A small car's plastic body rests on its steel frame at eight points. Four of them lie out near the sills, beyond the frame's side rails, and this part reaches out to one of them.

- It starts square on the outer face of a steel side rail, a 40 x 40 mm box section.
- It carries an upright M8 stud 131 mm out from that face. The surface under the stud is level with the rail's top and takes a rubber pad, 32 mm square, centred on the stud.
- The floor sheet passes underneath, level with the rail's underside.
- The body's inner face is about 175 mm out from the rail.
- Load at the stud: 200 N up or down, the body's share with road shocks.
- It gets wet from below.
- Four a year.

The levels settle the section. The top must be flush with the rail and the underside must meet the floor, so the part is 40 mm high, and a piece of 40 x 40 mm box tube gives both without packing. It is sawn square from S355, welded round its end to the rail and painted with the frame.

It is 150 mm long. That leaves 19 mm beyond the stud for the mount's rubber pad, and about 25 mm to the body.

Strength hardly counts: 200 N x 131 mm = 26 Nm on a section modulus of about 2,700 mm³ is under 10 MPa. I therefore take a 1.5 mm wall, which brings the piece to about 0.26 kg. It has no holes, since the stud is welded onto its top.

The part in build123d (millimetres):

```python
"""Outrigger. The origin lies in the tube's middle, with x outward and z up: the rail's face is at x = -75 and the stud at x = 56."""

from build123d import *

TUBE = 40
TUBE_WALL = 2
LIGHT_WALL = 1.5
TUBE_R = 4
OUTRIGGER_L = 150
RIVET_HOLE = 4.9


def outline(points):
    """A face through corners (u, v) or (u, v, radius)."""
    with BuildSketch() as sketch:
        with BuildLine():
            Polyline(*[p[:2] for p in points], close=True)
        make_face()
        for u, v, radius in (p for p in points if len(p) > 2 and p[2]):
            fillet(sketch.vertices().sort_by_distance((u, v, 0))[0], radius)
    face = sketch.sketch.face()
    return face if face.normal_at().Z > 0 else -face


def rod(d, z0, z1, at=((0, 0),), on=Plane.XY, mode=Mode.ADD):
    """Cylinders from z0 to z1 at these places of a plane."""
    with Locations(*[on.location * Pos(u, v, (z0 + z1) / 2) for u, v in at]):
        Cylinder(d / 2, abs(z1 - z0), mode=mode)


def bore(d, z0, z1, at=((0, 0),), on=Plane.XY):
    rod(d, z0, z1, at, on, Mode.SUBTRACT)


def pad(face, z0, z1, on=Plane.XY, mode=Mode.ADD):
    """A face, or its corners, extruded from z0 to z1 of a plane."""
    face = outline(face) if isinstance(face, list) else face
    extrude(on.offset(z0) * face, z1 - z0, dir=on.z_dir, mode=mode)


def pocket(face, z0, z1, on=Plane.XY):
    pad(face, z0, z1, on, Mode.SUBTRACT)


def rect(u0, u1, v0, v1, radius=0):
    return [(u0, v0, radius), (u1, v0, radius), (u1, v1, radius), (u0, v1, radius)]


def centred(width, height, radius=0):
    return rect(-width / 2, width / 2, -height / 2, height / 2, radius)


def box_section(x0, x1, width=TUBE, height=TUBE, wall=TUBE_WALL):
    pad(centred(width, height, TUBE_R), x0, x1, Plane.YZ)
    pocket(centred(width - 2 * wall, height - 2 * wall, TUBE_R - wall), x0, x1, Plane.YZ)


length = OUTRIGGER_L
below = ()
behind = ()
wall = LIGHT_WALL

with BuildPart() as tube:
    box_section(-length / 2, length / 2, wall=wall)
    for places, on in ((below, Plane.XY), (behind, Plane.XZ)):
        if places:
            bore(RIVET_HOLE, -TUBE, 0, [(x, 0) for x in places], on)

result = tube.part
```
